Lever for an aileron: a pushrod pulls on it to turn the surface 20° each way.

Datum: the hinge axis, x aft, y up. The aileron's flat lower face starts at (2.5, −18.1) and rises toward the rear at 7.8°, for about 104 mm. The pushrod's ball must sit 32 mm from the hinge, at (4.4, −31.7), so that the linkage stays a parallelogram. The ball has an M3 stud 5 mm long and lies beside the lever, its centre 3 mm off the lever's side. The rod runs parallel to the lower face while the aileron is level, and keeps that direction as the aileron turns.

The servo's peak of 3.2 N m on a 32 mm arm puts 100 N into the rod, either way, and 106 N at 20°, where the arm is no longer square to the rod. The aileron is a hollow plastic profile with 0.8 mm walls, so it can't take point loads. The horn stands outdoors in the airstream. 80 a year, two per aircraft.

With only 0.8 mm of wall to hold on to, the load has to spread. I print the horn in PA12 and bond it by a 38 × 20 mm foot, 1.7 mm thick. The eye stands 13.7 mm off the face, so 100 N tips the foot with 1.4 N m while the aileron is level. With the aileron 20° up, the rod carries 106 N and also pulls away from the face with 36 N, 22 mm ahead of the foot's middle, which makes it 2.2 N m. That is about 0.5 MPa of peel at the foot's front end. The ball pulls 5.5 mm beside the lever's middle and so twists the foot and tips it sideways as well, which brings the shear to about 0.2 MPa and the peel to about 0.6 MPa at one front corner. Both are still low for a structural adhesive.

The lever is 5 mm thick, as long as the ball's stud. It spreads from a 9 mm head round the eye to about 30 mm at the foot, in line with the pull. A 4 mm bore takes a threaded M3 insert, because a thread cut in nylon would wear under a load that reverses. Beside the bore 5 × 5 mm remains, about 4 MPa of plain pull at peak. The ball's 5.5 mm offset bends that section with 0.59 N m at 106 N, up to 28 MPa more. The 32 MPa in all stays below the 45 MPa or so that printed PA12 bears, but only as a peak, not as a steady working load.

The lever stands in the middle of the foot, so the same piece serves either wing.

The model, in build123d:

```python
"""Aileron horn."""

import math
from collections import namedtuple
from functools import cache, partial
from build123d import *

SKIN = 1
BOND = 0.08
SLIP = 0.2
CAMBER = 0.2
SWEEP = 26
PANEL_SPAN, PANEL_CHORD, PANEL_THICK = 805, 488, 68
Panel = namedtuple("Panel", "start end root tip camber hinge")  # hinge: how far it lies ahead of the trailing edge
OUTER = Panel(0.3, PANEL_SPAN, (0, PANEL_CHORD, PANEL_THICK), (PANEL_SPAN * math.tan(math.radians(SWEEP)), PANEL_CHORD, PANEL_THICK), CAMBER, 117)
AILERON_HORN = 270
RUDDER_HORN = 110
PUSHROD = 110
HORN = 32
SHORT_HORN = 22
HORN_T = 5
SERVO_L = 40.4
SERVO_W = 20
SERVO_AXIS = 10.1
SERVO_BALL = 19
COVER_T = 2
UP = Vector(0, 0, 1)
LEFT = Vector(1, 0, 0)
AFT = Vector(0, 1, 0)


def sin(a):
    return math.sin(math.radians(a))


def cos(a):
    return math.cos(math.radians(a))


def spot(at, z=UP, x=None):
    """A place whose z points out of the work; x is turned square to it."""
    z = Vector(z).normalized()
    x = Vector(x) if x is not None else LEFT if abs(z.X) < 0.9 else AFT
    return Location(Plane(Vector(at), x_dir=x - z * x.dot(z), z_dir=z))


def solve(rising, low, high):
    for _ in range(36):
        middle = (low + high) / 2
        low, high = (middle, high) if rising(middle) < 0 else (low, middle)
    return low


def rounded_bar(place, w, h, r, low, high):
    with BuildPart() as bar:
        with BuildSketch(Plane(place).offset(low)):
            RectangleRounded(w, h, r)
        extrude(amount=high - low)
    return bar.part


def foil(section, a, camber, slim=0):
    front, chord, thick = section
    u = (1 - cos(a)) / 2
    return Vector(0, front + 2 * slim + (chord - 10 * slim) * u, (thick - 2 * slim) * sin(a) * (0.706 - 0.536 * u) * (1 + camber * sin(a)))


def foil_height(section, y, face, camber=CAMBER):
    return foil(section, face * math.degrees(math.acos(1 - 2 * (y - section[0]) / section[1])), camber).Z


Hinge = namedtuple("Hinge", "place r chord drop sweep")


@cache
def hinge_of(panel):
    """The hinge line in its panel (z along it, x aft, y up), with the nose radius, chord and trailing-edge drop of the surface on it."""
    y = panel.root[0] + panel.root[1] - panel.hinge
    top, low = (foil_height(panel.root, y, face, panel.camber) for face in (1, -1))
    sweep = math.degrees(math.atan2(sum(panel.tip[:2]) - sum(panel.root[:2]), panel.end - panel.start))
    return Hinge(spot((panel.start, y, (top + low) / 2), (cos(sweep), sin(sweep), 0), (-sin(sweep), cos(sweep), 0)), round((top - low) / 2 + SKIN, 1), round(panel.hinge * cos(sweep) + SKIN), (top + low) / 2, sweep)


def panel_skin(panel, s, a, back=None):
    """The angle 180 is the skin's rear edge: the trailing edge, or the lip over the surface's nose."""
    if back is None:
        back = panel.hinge and panel.hinge + hinge_of(panel).r / 2 / cos(hinge_of(panel).sweep)
    root, end = (foil(section, a * math.acos(2 * back / section[1] - 1) / math.pi, panel.camber) for section in (panel.root, panel.tip))
    return root + (end - root) * ((s - panel.start) / (panel.end - panel.start)) + Vector(s, 0, 0)


def panel_height(panel, along, ahead, face):
    """The height of a skin's inside above the hinge line, at a place measured from that line."""
    at = (hinge_of(panel).place * Pos(-ahead, 0, along)).position
    surface = partial(panel_skin, panel)
    return surface(at.X, face * solve(lambda a: surface(at.X, a).Y - at.Y, 0, 180)).Z - hinge_of(panel).drop


Linkage = namedtuple("Linkage", "bay servo arm rod horn")


def linkage(along, axis, slope=0, reach=HORN):
    """Places of a servo whose axis lies at axis, and of its parallelogram, about a hinge at the origin."""
    axis, line = Vector(*axis, along), Vector(-axis[0], -axis[1], 0).normalized()
    aft, arm = Vector(cos(slope), sin(slope), 0), Vector(line.Y, -line.X, 0)
    out = Vector(aft.Y, -aft.X, 0)
    middle = axis + out * (SERVO_W / 2 + COVER_T + SLIP) + aft * (SERVO_AXIS - SERVO_L / 2) - UP * SERVO_BALL
    return Linkage(spot(middle, out, aft), spot(axis - UP * SERVO_BALL, UP, aft), spot(axis - UP * SERVO_BALL, UP, -line), spot(axis + arm * reach, UP, line), arm * reach)


@cache
def servo_of(panel):
    along, depth = AILERON_HORN if panel is OUTER else RUDDER_HORN, SERVO_W / 2 + COVER_T + SLIP - SKIN
    rise = lambda ahead: panel_height(panel, along - SERVO_BALL, ahead, -1)
    ahead = solve(lambda d: math.hypot(d, rise(d) + depth) - PUSHROD, 50, PUSHROD)
    return linkage(along, (-ahead, rise(ahead) + depth), math.degrees(math.atan2(rise(ahead - 20) - rise(ahead + 40), 60)), HORN if panel is OUTER else SHORT_HORN)


def flanks(panel):
    """Where each flat flank leaves the round nose and where it ends, the upper one first."""
    hinge, lines = hinge_of(panel), []
    for face in (1, -1):
        end = (hinge.chord, face * SKIN - hinge.drop)
        a = math.degrees(math.atan2(end[1], end[0]) + face * math.acos(hinge.r / math.hypot(*end)))
        lines.append(((hinge.r * cos(a), hinge.r * sin(a)), end))
    return lines


panel = OUTER

start, end = (Vector(*p) for p in flanks(panel)[1])
aft, eye = (end - start).normalized(), servo_of(panel).horn
foot = spot(start + aft * 22, (aft.Y, -aft.X, 0), aft)
with BuildPart() as lever:
    with BuildSketch() as side:
        with Locations(eye):
            Circle(4.5)
        with Locations(*(start + aft * k + Vector(aft.Y, -aft.X) * 1.5 for k in (6, 34))):
            Circle(1)
        make_hull(side.edges())
        with Locations(eye):
            Circle(2, mode=Mode.SUBTRACT)
    extrude(amount=HORN_T / 2, both=True)
    add(rounded_bar(foot, 38, 20, 4, BOND, 1.8))

result = lever.part
```
